As a cutting head rises, the lower end of its 16 mm ball screw emerges from the nut and would stand in spray and garnet; 60 machines a year need it protected. The nut travels with the head, and the screw projects 2 to 112 mm below the nut's flange while turning at up to 720 rpm. That flange is 48 mm across with four M5 fixing points on a 38 mm circle, a bracket lies 117 mm below it, and the slide's face is 26 mm from the screw's axis.

A closed tube that rides with the nut covers the screw at every height and needs no sliding seal. It is turned from 6061 and black anodised against the wet.

The bore is 114 mm deep, 2 mm more than the screw's longest projection. A 2 mm floor brings the length to 116 mm, 1 mm above the bracket. At 19 mm, the bore clears the turning screw by 1.5 mm all round; with 24 mm outside the wall is 2.5 mm, and M5 screw heads still fit beside it.

A 3 mm flange, 48 mm across, shares the nut's four screws, so the sheath adds no fasteners. It clears the slide by 2 mm. A 2 mm hole in the floor drains condensate and lets air in and out. Turning the outside first, then boring from it, keeps the long bore central.

The part in build123d (millimetres):

```python
"""Screw sheath. Keeps the spray off the end of the ball screw, which runs out under the nut as the slide rises."""

import math
from build123d import *

NUT_FLANGE = (48, 10)
SHEATH_D, SHEATH_BORE, SHEATH_L, SHEATH_T = 24, 19, 116, 3
NUT_SCREWS = [(x * 19 * math.cos(math.pi / 4), y * 19 * math.sin(math.pi / 4)) for x in (-1, 1) for y in (-1, 1)]
WEEP_D = 2
Z = Vector(0, 0, 1)
CLEAR = {3: 3.4, 4: 4.5, 5: 5.5, 6: 6.6, 8: 9}
CUT = Mode.SUBTRACT


def at(point, up=Z, along=None):
    return Location(Plane(point, along, up) if along is not None else Plane(point, z_dir=up))


def level(points, z):
    return [(x, y, z) for x, y in points]


def studs(points, way, d, length, mode=Mode.ADD):
    with Locations(*[at(p, way) for p in points]):
        Cylinder(d / 2, length, align=(Align.CENTER, Align.CENTER, Align.MIN), mode=mode)


def holes(points, way, d, length):
    studs(points, way, d, length, CUT)


def outline(points, radii=0, plane=Plane.XY):
    """A polygon with a radius at each corner."""
    radii = radii if isinstance(radii, list) else [radii] * len(points)
    if sum(a[0] * b[1] - a[1] * b[0] for a, b in zip(points, points[1:] + points[:1])) < 0:
        points, radii = points[::-1], radii[::-1]
    with BuildSketch(plane) as sketch:
        add(Face(Wire.make_polygon(points)))
        for point, radius in zip(points, radii):
            if radius:
                fillet(sketch.vertices().sort_by_distance((*point, 0))[0], radius)
    return sketch.sketch


def turn(profile, mode=Mode.ADD):
    """Revolves radii and heights about z."""
    revolve(outline(list(profile), 0, Plane.XZ), Axis.Z, mode=mode)


SHEATH = [(SHEATH_D / 2 - 1, -SHEATH_L), (SHEATH_D / 2, 1 - SHEATH_L), (SHEATH_D / 2, -SHEATH_T), (NUT_FLANGE[0] / 2, -SHEATH_T), (NUT_FLANGE[0] / 2, 0)]

with BuildPart() as part:
    turn([(0, -SHEATH_L), *SHEATH, (0, 0)])
    holes([(0, 0, 0)], -Z, SHEATH_BORE, SHEATH_L - 2)
    holes([(0, 0, 0)], -Z, WEEP_D, SHEATH_L)
    holes(level(NUT_SCREWS, 0), -Z, CLEAR[5], SHEATH_T)

result = part.part
```
